Design the lid for a small radio-control box on an outdoor cart. Heights are from the underside of its base.

The base is a plate 100 x 150 mm, 2.5 mm thick, with 8 mm corners. A lip 1.5 mm high runs round it, 2.8 mm in from the edge, with a gap where the cables leave. From the middle of each long side a fixing flange 126 mm long, flush with the plate, stands out 14 mm, so the lid can't reach down over the edge there. Four hollow posts stand at ±39 and ±64 mm from the middle, with their tops at 17 mm; each passes a 2.9 x 13 tapping screw from below, whose tip reaches 28 mm.

Two 4 mm cables leave through one long side, 21 mm either side of its middle and 6 mm up. Each has a slide-in rubber grommet, 8 mm wide and 7 mm high. The wiring inside needs room up to 33 mm, and the box may be 45 mm high. Falling drips must stay out (IP41). 1,000 a year.

One ABS moulding with a plain open-and-shut tool makes this lid. Roof and walls are 2.5 mm thick, the walls lean 2 degrees so that it leaves the mould, and the upper edge is rounded by 3 mm. Its top is at 40 mm, and it is clear inside to 37.5 mm.

Nothing pierces the roof. The screws come from below into four posts that hang from it down to 17 mm, where they meet the base's posts. Their 2.5 mm holes take 11 mm of each screw: 8.7 mm of full thread, three times its diameter, and a 2.3 mm point that hardly grips.

At its foot the wall clears the base's lip by 0.3 mm, so the lid centres itself. The two cable openings are notches in the wall's lower edge, not holes. The grommets stay with the wired base and the lid slides down over them, and the tool needs no side cores.

CAD program (CadQuery, mm):

```python
"""Signal cover."""

import math
import cadquery as cq


def tan(a):
    return math.tan(math.radians(a))


CORE_DRAFT = 2
SIGNAL_L, SIGNAL_W, SIGNAL_H, SIGNAL_T = 100, 150, 40, 2.5
SIGNAL_SCREWS, SIGNAL_POST = [(x, y) for x in (-39, 39) for y in (-64, 64)], 17
SIGNAL_NOTCHES = (-21, 21)
SIGNAL_LEAD_Z = 6


def plan(length, width, r):
    return cq.Sketch().rect(length, width).vertices().fillet(r)


def notch():
    top = 2 * SIGNAL_LEAD_Z - SIGNAL_T
    corners = [(-4, SIGNAL_T), (4, SIGNAL_T), (3.5, top), (-3.5, top), (-4, SIGNAL_T)]
    return cq.Sketch().polygon(corners).vertices(">Y").fillet(3)


h = SIGNAL_H - SIGNAL_T
cavity = (
    cq.Workplane("XY", origin=(0, 0, SIGNAL_T))
    .placeSketch(plan(SIGNAL_L - 2 * SIGNAL_T, SIGNAL_W - 2 * SIGNAL_T, 8 - SIGNAL_T))
    .extrude(h - SIGNAL_T, taper=CORE_DRAFT)
)
screws = cq.Workplane("XY", origin=(0, 0, SIGNAL_POST)).pushPoints(SIGNAL_SCREWS)
posts = screws.circle(3.3 - (h - SIGNAL_POST) * tan(0.8)).extrude(h - SIGNAL_POST, taper=-0.8)
holes = screws.circle(1.25).extrude(h - SIGNAL_POST, taper=0.5)

cover = (
    cq.Workplane("XY", origin=(0, 0, SIGNAL_T))
    .placeSketch(plan(SIGNAL_L, SIGNAL_W, 8))
    .extrude(h, taper=CORE_DRAFT)
    .faces(">Z")
    .edges()
    .fillet(3)
    .cut(cavity)
    .union(posts)
    .cut(holes)
)
for y in SIGNAL_NOTCHES:
    cover = cover.cut(
        cq.Workplane("YZ", origin=(-SIGNAL_L / 2 - 1, y, 0)).placeSketch(notch()).extrude(6)
    )

result = cover
```
